Two handles of a hand tool must spring apart when released. Design the spring that sits round their common pivot.

- It goes over a sleeve 11.1 mm in diameter, between walls 11.4 mm apart. Keep within 11 mm of the pivot's axis toward the front.
- Each handle is a channel, 11.4 mm wide inside, with 4.5 mm radii between its floor and sides. In its own axes, from the pivot, the floor's inner face is at 24 mm along and 21.9 mm out, rising 4° toward the pivot; further forward it rises at 13°. A soft lining starts 26 mm along, and the spring must stay off it.
- The handles stand at 28.4° each side of the tool's axis when open and 4.9° when shut.
- Torque between the handles: at least 0.15 N·m open, no more than 1 N·m shut.

The tool is used outdoors and gets oil now and then. Nothing may be hooked or screwed to the handles. 20,000 a year.

The space is a ring round a sleeve with a floor on each side, which suits a torsion coil whose legs simply press outward. It is bent from 1.6 mm spring steel wire, stress-relieved, phosphated and oiled.

- **Coil:** 5.2 turns at 13.6 mm mean diameter, 10.9 mm long between the 11.4 mm walls. Closing winds it tighter; its bore shrinks from 12.0 to about 11.7 mm and still clears the sleeve.
- **Torque:** about 242 mm of working wire gives 206,000 × 0.322 / 242 ≈ 270 N·mm per radian. Wound 40° when open and 87° when shut, that is about 0.2 and 0.4 N·m.
- **Free shape:** the program draws the spring in the open tool, with its legs 115° apart. It must be bent with them 155° apart, and the coil 5.07 turns at 13.9 mm mean diameter; bent as drawn, it would give no torque when open.
- **Stress:** shut, each foot presses with 400 / 22.5 ≈ 18 N, 29 mm from the coil's front: 32 × 18 × 29 / (π × 1.6³) ≈ 1,300 MPa, so it needs high-strength spring wire.
- **Legs:** 31 mm long. Each foot sits 32 mm from the pivot, while the floor's nearest point would hold the wire at 25.3 mm, so a foot cannot easily skid forward past it.
- **Feet:** turned across the channel, so that the wire's side bears on the floor.

The part in FreeCAD (millimetres):

```python
"""Spring, drawn as it sits in the open tool, already wound 40°. Unloaded, its legs stand 40° further apart.

The origin is on the pivot's axis, midway between the walls; x runs back along the tool's axis.
The coil is a chain of arcs along its helix.
"""

from math import asin, atan2, cos, degrees, hypot, pi, radians, sin, sqrt, tan
import FreeCAD as App
import Part
from FreeCAD import Vector


def polar(length, angle, start=(0, 0)):
    return (start[0] + length * cos(radians(angle)), start[1] + length * sin(radians(angle)))


def slope(angle):
    return tan(radians(angle))


JAW_ARM, JAW_ARM_ANGLE, JAW_OPEN = 26, 41.5, 15.3
SHEET = 2
HANDLE_ARM, HANDLE_ARM_ANGLE = 20.5, 117.5
SPINE = 23.8
KNEE, KNEE_ANGLE, KNEE_R = 22, 13, 50
WIRE = 1.6
COIL_R = 6.8
COIL_PITCH = 1.8
COIL_TURNS = 5
FOOT, FOOT_R, FOOT_AT = 1, 5, 24  # the legs reach far back, to the bare floor just ahead of the grip


def linkage(jaw_angle):
    """With each jaw so many degrees open: each handle's angle to the axis."""
    across = polar(JAW_ARM, JAW_ARM_ANGLE - jaw_angle)[1]
    arm = degrees(asin(across / HANDLE_ARM))
    return 180 - HANDLE_ARM_ANGLE - arm


HANDLE_OPEN = linkage(JAW_OPEN)
KNEE_CENTRE, SEAT_R = (KNEE + KNEE_R * slope(KNEE_ANGLE / 2), SPINE + KNEE_R), KNEE_R + SHEET + WIRE / 2
SEAT = (FOOT_AT, KNEE_CENTRE[1] - sqrt(SEAT_R**2 - (KNEE_CENTRE[0] - FOOT_AT) ** 2))  # a spring foot on its channel's floor
LEG = sqrt(hypot(*SEAT) ** 2 - COIL_R**2)
LEG_ANGLE = HANDLE_OPEN + degrees(atan2(SEAT[1], SEAT[0]) - atan2(COIL_R, LEG))
WRAP = 360 * COIL_TURNS + 180 - 2 * LEG_ANGLE
COIL_HALF = COIL_PITCH * WRAP / 720


def spring_leg():
    """The upper leg, from the coil to the tip of its foot. The coil's axis is z."""
    start = polar(COIL_R, LEG_ANGLE + 90)
    end = polar(LEG, LEG_ANGLE, start)
    return [
        Vector(*start, -COIL_HALF),
        Vector(*end, -COIL_HALF),
        Vector(*end, FOOT_R + FOOT - COIL_HALF),
    ]


def helix(t):
    """The point at a fraction of the coil's length."""
    return Vector(*polar(COIL_R, LEG_ANGLE + 90 + WRAP * t), COIL_HALF * (2 * t - 1))


def tangent_arc(start, tangent, end):
    """The arc between two points that leaves the first along a unit tangent."""
    chord = end - start
    along = Vector(chord).normalize()
    middle = start + (tangent + along) * (chord.Length / 2 / (1 + tangent.dot(along)))
    return Part.Arc(start, middle, end).toShape()


def rounded(points, radii):
    """The edges of an open polyline with an arc at each inner corner."""
    edges, at = [], points[0]
    for before, corner, after, radius in zip(points, points[1:], points[2:], radii):
        into, out = (corner - before).normalize(), (after - corner).normalize()
        setback = radius * tan(into.getAngle(out) / 2)
        arc_start, arc_end = corner - into * setback, corner + out * setback
        edges.append(Part.LineSegment(at, arc_start).toShape())
        edges.append(tangent_arc(arc_start, into, arc_end))
        at = arc_end
    return edges + [Part.LineSegment(at, points[-1]).toShape()]


start, *rest = spring_leg()
tangent = Vector(*polar(1, LEG_ANGLE + 180), COIL_PITCH / (2 * pi * COIL_R)).normalize()
leg, arcs = [start, start - tangent, *rest], 8 * COIL_TURNS

wire = rounded(leg[::-1], [FOOT_R, 10])
for i in range(arcs):
    arc = tangent_arc(helix(i / arcs), tangent, helix((i + 1) / arcs))
    tangent = arc.tangentAt(arc.LastParameter)
    wire.append(arc)
wire += rounded([Vector(p.x, -p.y, -p.z) for p in leg], [10, FOOT_R])

profile = Part.Wire(Part.Circle(leg[-1], Vector(0, 0, 1), WIRE / 2).toShape())
result = Part.Wire(wire).makePipeShell([profile], True, False)
Part.show(result)
```
